A robot backs onto its dock and charges through two of these contacts, one above the other on its rear wall.

- Origin: the contact's middle, on the outer face of a 4 mm insulating block. Behind the block is a 3 mm plastic wall.
- Block and wall have 3.4 mm holes at x = ±32, y = 0.
- The second contact's centre line is 24 mm away; at least 8 mm of air must stay between the two.
- The dock's sprung head is 5 mm across. It may land up to 30 mm to either side and 3 mm high or low, and must find a smooth face there.
- Current 5 A at 42 V, led away inside the wall by an M3 ring terminal. Plastic creeps, so the current must not depend on a joint clamped through it.
- Worst push 143 N. Disinfectant vapour, daily docking.
- Yearly need: 600.

The dock's scatter sets the face. The head needs 2 × (30 + 2.5) = 65 mm by 2 × (3 + 2.5) = 11 mm, and I make the strip 84 × 14 mm. That leaves 10 mm of air to its neighbour.

Copper carries 5 A with ease: beside a 3 mm hole the section is 11 × 3 = 33 mm². Nickel plating keeps the face from tarnishing in the vapour.

A screw head on the front would catch the dock's head. So two M3 studs are clinched into 3 mm holes at ±32 mm, flush with the face. They run through block and wall, and inside, the terminal sits between two nuts on a stud. The current then passes metal only, even if the plastic relaxes.

The strip is 3 mm thick, to hold the studs. The block backs it all over, so the 143 N only press it. The outline is laser cut with 3 mm corners, the holes are drilled to size for clinching, and tumbling takes off the burr before plating.

The part in CadQuery (millimetres):

```python
"""Charging contact."""

import cadquery as cq

CONTACT_W = 84
CONTACT_H = 14
CONTACT_T = 3
CONTACT_SCREW = 32
STUD_D = 3


def both(*points):
    """Each point, and its twin on the other side of the robot."""
    return [(side * p[0], *p[1:]) for p in points for side in (1, -1)]


def make_charging_contact():
    return (
        cq.Workplane("XY")
        .box(CONTACT_W, CONTACT_H, CONTACT_T, centered=(True, True, False))
        .edges("|Z")
        .fillet(3)
        .faces(">Z")
        .workplane(origin=(0, 0, CONTACT_T))
        .pushPoints(both((CONTACT_SCREW, 0)))
        .hole(STUD_D)
    )


result = make_charging_contact()
```
